In a prosthetic hand the thumb is moved by the finger block, through a flat coupling between two parallel axes 50 mm apart. From the thumb-end axis as datum: a pressed-in bronze bush of 4.5 mm outside sits there, inside a slot 2.2 mm wide whose floor is 5.7 mm from the axis. At 50 mm it turns on a bronze bush of 6.95 mm, in a gap 3.15 mm wide. A strong grip pushes about 390 N through it; a fall on the thumb alone can push or pull 1,360 N before a clutch lets go. At each end of its travel the finger block stands on a fixed stop, which bypasses the clutch, so a fall that drives the thumb that way can load the coupling further. It swings gently under a glove, where sweat may reach it. Make 600 a year.

The 2.2 mm slot sets the thickness: 2 mm sheet, with 0.1 mm each side. Sweat points to stainless 304. Laser cutting gives the outline cheaply at this volume, and both eyes are then reamed, 4.5 mm for the pressed bush and 7 mm to turn on the other.

Pushing is a buckling case. A shank 4.5 mm wide has 4.5 × 2³ / 12 = 3 mm⁴, so Euler gives π² × 193,000 × 3 / 50² = 2,290 N. That is 254 MPa, past the yield of soft 304, so the real limit is nearer 1,500 N, against 1,360 N. On the finger block's stops the clutch no longer caps the load. With the thumb wide open, its tip is 70 mm from its axis and the link's lever there is 12.9 mm, so 1,500 × 12.9 / 70 = 276 N at the tip folds the shank. A hard fall can do that: the link must be checked after one, and replaced if it is bent.

The small eye has a 3.8 mm radius, which swings clear of the slot's floor by 1.9 mm. It leaves 2 × 1.55 × 2 = 6.2 mm² beside the hole. A full overload in pull makes 220 MPa there, about the yield of soft 304. With the hand shut, on the other stop, a fall can pull harder still and stretch this eye: it too must be checked after one, and the link replaced if the pressed bush is loose. Eye and shank are both weak spots, and need a test in pull and push. Wide blends lead the shank into both eyes.

The part in build123d (millimetres):

```python
"""Link."""

import math
from build123d import *

LEAD = 0.3  # lead-in chamfer of bores and shaft ends
LINK_LENGTH = 50
BUSH_D = 7
LINK_T = 2
LINK_W = 4.5
LINK_EYES = (3.8, 5.25)
EYE_D = 4.5


def discs(*circles):
    """The union of circles (place, radius)."""
    with BuildSketch() as sketch:
        for place, radius in circles:
            with Locations(place):
                Circle(radius)
    return sketch.sketch


def blend(radius):
    """Fills the inside corners of the sketch being built with that radius; a negative one rounds its outside corners."""
    offset(amount=radius, mode=Mode.REPLACE)
    offset(amount=-radius, mode=Mode.REPLACE)


def broken(points):
    """A profile's corners (r, z); a third number breaks that corner by so much."""
    out = []
    for before, here, after in zip(points[-1:] + points, points, points[1:] + points[:1]):
        if len(here) == 2:
            out.append(here)
            continue
        for other in (before, after):
            share = here[2] / math.dist(here[:2], other[:2])
            out.append((here[0] + (other[0] - here[0]) * share, here[1] + (other[1] - here[1]) * share))
    return out


def half_section(points):
    with BuildSketch(Plane.XZ) as sketch:
        Polygon(*broken(points), align=None)
    return sketch.sketch


def holes(planes, profile):
    """Sinks a hole of that profile (r, depth) along the normal of each plane."""
    shape = half_section([(0, profile[0][1]), *profile, *([(0, profile[-1][1])] if profile[-1][0] else [])])
    for plane in planes:
        revolve(plane.location * shape, Axis(plane.origin, plane.z_dir), mode=Mode.SUBTRACT)


def seat(d, depth, lead=LEAD):
    return [(d / 2 + lead, 0), (d / 2, lead), (d / 2, depth)] if lead else [(d / 2, 0), (d / 2, depth)]


LINK_HOLES = ((Vector(), EYE_D), (Vector(LINK_LENGTH, 0), BUSH_D))


def link_outline():
    with BuildSketch() as sketch:
        Rectangle(LINK_LENGTH, LINK_W, align=(Align.MIN, Align.CENTER))
        add(discs(*((place, r) for (place, _), r in zip(LINK_HOLES, LINK_EYES))))
        blend(20)
    return sketch.sketch


with BuildPart() as link:
    extrude(link_outline(), LINK_T, dir=(0, 0, 1))
    for place, d in LINK_HOLES:
        holes([Plane(place + (0, 0, LINK_T)).reverse()], seat(d, LINK_T))

result = link.part
```
